This fixed piece closes a wheel motor and hangs it on the gear housing; stations run from the tread's middle toward the motor, 270° points to the foot. The housing seats at -44 with a 40 mm H7 register, five M8 bolts on a 72 mm circle (30°, 90°, 150°, 210°, 330°) and a 5 mm dowel at 42 mm radius, 310°; the motor's 119.98 mm tube seats at -7 with eight M5 screws from 22.5° and a 4 mm dowel at 0°, on a 112 mm circle, and a spacer bears at -3. It holds a 42 × 12 bearing from -42, a 30 × 7 seal from -51, a 22 × 12 needle cup from -19 at 48 mm radius, 270°, and two M5 tie bolts at 44.5 mm, 119° and 299°. A 24 mm pinion below that cup, a 114 mm ring gear around and a 66 mm winding to -5 turn freely. Load: 11 kN at 30; 1,000 yearly.

The load makes 11 kN × 74 mm = 814 N m at the housing's face, while a pinion and ring gear turn close by. Ductile iron, sand cast, suits such a branched shape; it is turned from both sides.

- A 56 mm hub with 18 mm wide lugs carries the five bolts. The open side toward the foot leaves the pinion its room, and the lugs end at least 6 mm inside the ring gear.
- The 39.98 mm nose centres the shield in the housing and holds the seal.
- The 128 mm flange has a lip that grips the tube from outside for 4 mm and ends in the spacer's seat.
- A 70 mm pocket to -10.5 gives the winding 5.5 mm of end clearance.
- The needle cup's seat and the dowel hole are bored in one holding, since together they align the countershaft.

The part in build123d (millimetres):

```python
"""Drive end shield."""

from math import cos, radians, sin, tan
from build123d import *

DRAFT, POCKET_DRAFT, CAST_FILLET = 1, 2, 3
CLEAR = {4: 4.5, 5: 5.5, 6: 6.6, 8: 9}
PITCH = {4: 0.7, 5: 0.8, 6: 1, 8: 1.25, 10: 1.5}
M5_COUNTERBORE = 9.5
REGISTER_UNDER = 0.02
CUP_PRESS = 0.02
CENTRES = 48
COUNTER_AT = (0, -CENTRES)
WHEEL_BEARING = (120, 150, 16)
DRIVE_BEARING = (20, 42, 12)
PILOT_BEARING = (16, 22, 12)
MOTOR_SEAL = (20, 30, 7)
DRIVE_BEARING_Z = -42
PILOT_BEARING_Z = -19
MOTOR_SEAL_Z = -51
MOTOR_FACE_Z = -44
REGISTER_D = 40
MOTOR_BOLT_R = 36
MOTOR_BOLT_ANGLES = (30, 90, 150, 210, 330)
DOWEL_D = 5
DOWEL_DEPTH = 7.5
DOWEL_PRESS = 0.02
MOTOR_DOWEL_R, MOTOR_DOWEL_ANGLE = 42, 310  # sets the needle cup (pilot bearing) in line with the countershaft's other bearing, which sits in the housing
BARREL_Z = (-7, 124)
POLE_ANGLES = (74, 164, 254, 344)
GAP_ANGLES = tuple(a - 45 for a in POLE_ANGLES)
BARREL_SCREW_R = 56
BARREL_SCREW_ANGLES = tuple(45 * (k + 0.5) for k in range(8))
PIN_HOLE_D = 4.2
PIN_HOLE_DEPTH = 4.5
PIN_ANGLES = (0, GAP_ANGLES[0])
TIE_R = 44.5
TIE_ANGLES = GAP_ANGLES[1::2]
SHIELD_D, SHIELD_Z, SHIELD_LIP_Z, SHIELD_POCKET_D, SHIELD_POCKET_Z, SHIELD_SCREW_Z = 128, (-16, BARREL_Z[0]), BARREL_Z[0] + 4, 70, -10.5, -11
SHIELD_HUB_D, SHIELD_LUG_W, NOSE_Z, NOSE_HOLE_D, BEARING_RELIEF_D, PILOT_BOSS_D = 56, 18, -54, 24, 36, 30
NOSE_D = REGISTER_D - REGISTER_UNDER
TIE_BOSS_D, TIE_BOSS_Z, TIE_TAP_DEPTH, TIE_FUNNEL_D, SHIELD_TAP_DEPTH = 12, -26, 10, 8, 18
SHIELD_OUTSIDE = [(SHIELD_D, SHIELD_Z[0]), (SHIELD_D, SHIELD_LIP_Z, 0.5)]
SHIELD_NOSE = [(NOSE_D, NOSE_Z, 1), (NOSE_D, MOTOR_FACE_Z)]
SHIELD_INSIDE = [(NOSE_HOLE_D, NOSE_Z), (NOSE_HOLE_D, MOTOR_SEAL_Z), (MOTOR_SEAL[1], MOTOR_SEAL_Z), (MOTOR_SEAL[1], DRIVE_BEARING_Z - 1, 0.8),
                 (BEARING_RELIEF_D, DRIVE_BEARING_Z - 1), (BEARING_RELIEF_D, DRIVE_BEARING_Z), (DRIVE_BEARING[1], DRIVE_BEARING_Z),
                 (DRIVE_BEARING[1], SHIELD_POCKET_Z, 1), (SHIELD_POCKET_D, SHIELD_POCKET_Z), (SHIELD_POCKET_D, SHIELD_Z[1], 0.5),
                 (WHEEL_BEARING[0], SHIELD_Z[1]), (WHEEL_BEARING[0], SHIELD_LIP_Z, 0.5)]
CENTRE_HOLE_D = 4


def polar(r, angle, about=(0, 0)):
    return about[0] + r * cos(radians(angle)), about[1] + r * sin(radians(angle))


def places(r, angles, about=(0, 0)):
    return [polar(r, a, about) for a in angles]


MOTOR_BOLTS, TIE_BOLTS = places(MOTOR_BOLT_R, MOTOR_BOLT_ANGLES), places(TIE_R, TIE_ANGLES)
BARREL_SCREWS = places(BARREL_SCREW_R, BARREL_SCREW_ANGLES)
MOTOR_DOWEL = polar(MOTOR_DOWEL_R, MOTOR_DOWEL_ANGLE)
BARREL_PINS = places(BARREL_SCREW_R, PIN_ANGLES)


def level(z):
    return Plane.XY.offset(z)


def chamfered(outline):
    """The corners (diameter, z) of a closed turned outline, each chamfer replaced by its two ends."""
    corners = []
    for before, here, after in zip(outline[-1:] + outline, outline, outline[1:] + outline):
        if len(here) == 2:
            corners.append(here)
            continue
        for other in (before, after):
            way = Vector((other[0] - here[0]) / 2, other[1] - here[1]).normalized() * here[2]
            corners.append((here[0] + 2 * way.X, here[1] + way.Y))
    return corners


def half_section(outside, inside=None):
    """The sketch to revolve about z. Both outlines run toward +z; without an inside the piece is solid."""
    inside = inside or [(0, outside[0][1]), (0, outside[-1][1])]
    with BuildSketch(Plane.XZ) as sketch:
        Polygon(*[(d / 2, z) for d, z in chamfered(outside + inside[::-1])], align=None)
    return sketch.sketch


def discs(points, d, z=0):
    with BuildSketch(level(z)) as sketch:
        with Locations(*points):
            Circle(d / 2)
    return sketch.sketch


def drafted(sketch, length, angle):
    """The sketch extruded along z; its sides lean in by the angle, or out if that is negative."""
    start = Plane((0, 0, sketch.vertices()[0].Z), z_dir=(0, 0, length))
    with BuildPart() as prism:
        extrude(sketch, amount=abs(length), dir=start.z_dir)
        draft([f for f in prism.faces() if abs(f.normal_at().Z) < 0.01], start, angle)
    return prism.part


def drilled_depth(thread, depth):
    return depth + 3 * PITCH[thread]


def blind_hole(d, depth, thread=0, thread_depth=0):
    """A hole from z = 0 down, that ends in the drill's point; its thread is drawn at the major diameter."""
    outline = [(0, -depth - d / 2 / tan(radians(59))), (d, -depth)]
    outline += [(d, -thread_depth), (thread, -thread_depth), (thread, 0)] if thread else [(d, 0)]
    with BuildPart() as hole:
        revolve(half_section(outline, [(0, 0)]), Axis.Z)
    return hole.part


def tapped_hole(thread, depth):
    return blind_hole(thread - PITCH[thread], drilled_depth(thread, depth), thread, depth)


def facing_back(points, z):
    """Places on a face that looks toward -z."""
    return [Location((*p, z), (180, 0, 0)) for p in points]


def centre_hole(d=CENTRE_HOLE_D):
    with BuildPart() as hole:
        Cone(0, d / 2, d / 2, align=(Align.CENTER, Align.CENTER, Align.MAX))
    return hole.part


def stepped_bore(outline):
    with BuildPart() as bore:
        revolve(half_section(outline), Axis.Z)
    return bore.part


def shield_casting(stock=0):
    """The drive end shield as it leaves the sand: a flange with the pilot bearing's boss, and a star of five bolt lugs that leaves room for the pinion."""
    with BuildPart() as casting:
        add(drafted(discs([(0, 0)], SHIELD_D + 2 * stock + 0.6, SHIELD_Z[0]), SHIELD_LIP_Z + stock - SHIELD_Z[0], DRAFT))
        with BuildSketch(level(SHIELD_Z[0])) as star:
            Circle(SHIELD_HUB_D / 2)
            for x, y in (*MOTOR_BOLTS, MOTOR_DOWEL):
                SlotCenterPoint((0.75 * x, 0.75 * y), (x, y), SHIELD_LUG_W)
            SlotCenterPoint((Vector(MOTOR_BOLTS[-1]) + Vector(MOTOR_DOWEL)) / 2, MOTOR_DOWEL, SHIELD_LUG_W)
            fillet([v for v in star.vertices() if abs(Vector(v).length - SHIELD_HUB_D / 2) < 0.01 and abs(v.Y) > 0.1], CAST_FILLET)
        add(drafted(star.sketch, MOTOR_FACE_Z - stock - SHIELD_Z[0], DRAFT))
        fillet([e for e in casting.edges().filter_by_position(Axis.Z, SHIELD_Z[0], SHIELD_Z[0]) if e.length < SHIELD_D], CAST_FILLET - 1)
        add(drafted(discs([(0, 0)], REGISTER_D + 2 * stock + 0.5, MOTOR_FACE_Z), NOSE_Z - stock - MOTOR_FACE_Z, DRAFT))
        add(drafted(discs([COUNTER_AT], PILOT_BOSS_D, SHIELD_Z[0]), PILOT_BEARING_Z - stock - SHIELD_Z[0], POCKET_DRAFT))
        for bolt in TIE_BOLTS:
            add(drafted(discs([bolt], TIE_BOSS_D, TIE_BOSS_Z), SHIELD_Z[0] - TIE_BOSS_Z, -POCKET_DRAFT))
    return casting.part


with BuildPart() as shield:
    add(shield_casting())
    for outline, before, after in ((SHIELD_OUTSIDE, (140, SHIELD_Z[0]), (0, SHIELD_LIP_Z)), (SHIELD_NOSE, (0, NOSE_Z), (60, MOTOR_FACE_Z))):
        corners = chamfered([before] + outline + [after])[1:-1]
        revolve(half_section([(140, corners[0][1]), (140, corners[-1][1])], corners), Axis.Z, mode=Mode.SUBTRACT)
    add(stepped_bore(chamfered(SHIELD_INSIDE + [(SHIELD_D, SHIELD_LIP_Z)])[:-1]), mode=Mode.SUBTRACT)
    with Locations(COUNTER_AT):
        seat = PILOT_BEARING[1] - CUP_PRESS
        add(stepped_bore([(seat + 1, PILOT_BEARING_Z), (seat, PILOT_BEARING_Z + 0.5), (seat, SHIELD_Z[1])]), mode=Mode.SUBTRACT)
    with Locations(*facing_back(MOTOR_BOLTS, MOTOR_FACE_Z)):
        add(tapped_hole(8, SHIELD_TAP_DEPTH), mode=Mode.SUBTRACT)
    with Locations(*facing_back([MOTOR_DOWEL], MOTOR_FACE_Z)):
        add(blind_hole(DOWEL_D - DOWEL_PRESS, DOWEL_DEPTH), mode=Mode.SUBTRACT)
    with Locations(*facing_back(BARREL_SCREWS, SHIELD_Z[0])):
        CounterBoreHole(CLEAR[5] / 2, M5_COUNTERBORE / 2, SHIELD_SCREW_Z - SHIELD_Z[0], 12)
    with Locations(*[(*p, SHIELD_Z[1]) for p in TIE_BOLTS]):
        add(tapped_hole(5, TIE_TAP_DEPTH), mode=Mode.SUBTRACT)
        add(centre_hole(TIE_FUNNEL_D), mode=Mode.SUBTRACT)
    with Locations((*BARREL_PINS[0], SHIELD_Z[1])):
        add(blind_hole(PIN_HOLE_D, PIN_HOLE_DEPTH), mode=Mode.SUBTRACT)

result = shield.part
```
